- Purpose: turns the lead screw that moves a vial tray in a laboratory autosampler.
- Datum: the screw's axis and the rear face of the wall that carries the motor.
- Wall: 7.94 mm thick, with a 22.2 mm hole on the axis and four holes for M3 on a 31 mm square. The screws come from the far side and reach 3.6 mm past the datum face.
- Screw: 8 mm thick, 8 mm lead, leaves through the hole. It is the motor's own shaft, and no other bearing holds it.
- Duty: 30 N on the tray at 80 mm/s, 45 N at peak; the screw's efficiency is about 50 %. Position must be known without an encoder; the tray has a home switch.
- Room: 35 mm behind the wall, 22 mm below the axis. The lead comes from above.
- Supply: 24 V, chopper-driven, up to 1.4 A peak.
- Indoors, inside a closed box.
- 400 a year.

Steps counted from the home switch replace an encoder, so this is a bought stepper, ordered with the lead screw as its shaft. Its bearings take the screw's thrust and must be rated for the 45 N. The torque is 30 × 8 / (2π × 0.5) = 76 N mm at 600 rpm, and 115 N mm at peak. A size 17 motor rated 0.26 N m at 1.3 A holds about 0.2 N m at 1.4 A peak. That is 1.7 times the highest load, which leaves room for its loss with speed.

Its square of screws and 22 mm pilot are the standard ones that the wall expects. The pilot stands 2 mm proud and centres the motor in the wall. The body is 42.3 mm square, so it reaches 21.2 mm below the axis. I take the 34 mm length, because 35 mm is all the room there is.

The M3 threads are 4.5 mm deep, so the screws' tips stop 0.9 mm short of the bottom. The keyed socket is turned upward, near the rear, where the lead arrives.

CAD program (FreeCAD, mm):

```python
"""Y motor, which moves the tray. The screw's axis is z, the wall stands on z = 0 toward +z, and +y is up."""

import FreeCAD as App
import Part
from FreeCAD import Vector

Y_ROD_D = 8
M17_SIDE, M17_HOLES, M17_L = 42.3, 31, 34
SMALL_PILOT = 22
SIDES = (-1, 1)


def grid(at, size):
    return [(at[0] + i * size[0] / 2, at[1] + j * size[1] / 2) for i in SIDES for j in SIDES]


def make_square_motor(side, length, holes, thread, deep, shaft, socket):
    motor = Part.makeBox(side, side, length, Vector(-side / 2, -side / 2, -length))
    motor = motor.makeChamfer(side / 12, [e for e in motor.Edges if e.BoundBox.ZLength > length / 2])
    motor = motor.fuse(Part.makeCylinder(SMALL_PILOT / 2, 2)).removeSplitter()
    cuts = [Part.makeCylinder((shaft + 0.1) / 2, 10, Vector(0, 0, -8))]
    for x, y in grid((0, 0), (holes, holes)):
        cuts.append(Part.makeCylinder(thread / 2, deep, Vector(x, y, -deep)))
    if socket:
        cuts.append(Part.makeBox(13, 4, 5, Vector(-13 / 2, side / 2 - 4, 6 - length - 5 / 2)))  # keyed, for the lead
    return motor.cut(cuts).removeSplitter()


result = make_square_motor(M17_SIDE, M17_L, M17_HOLES, 3, 4.5, Y_ROD_D, socket=True)
Part.show(result)
```
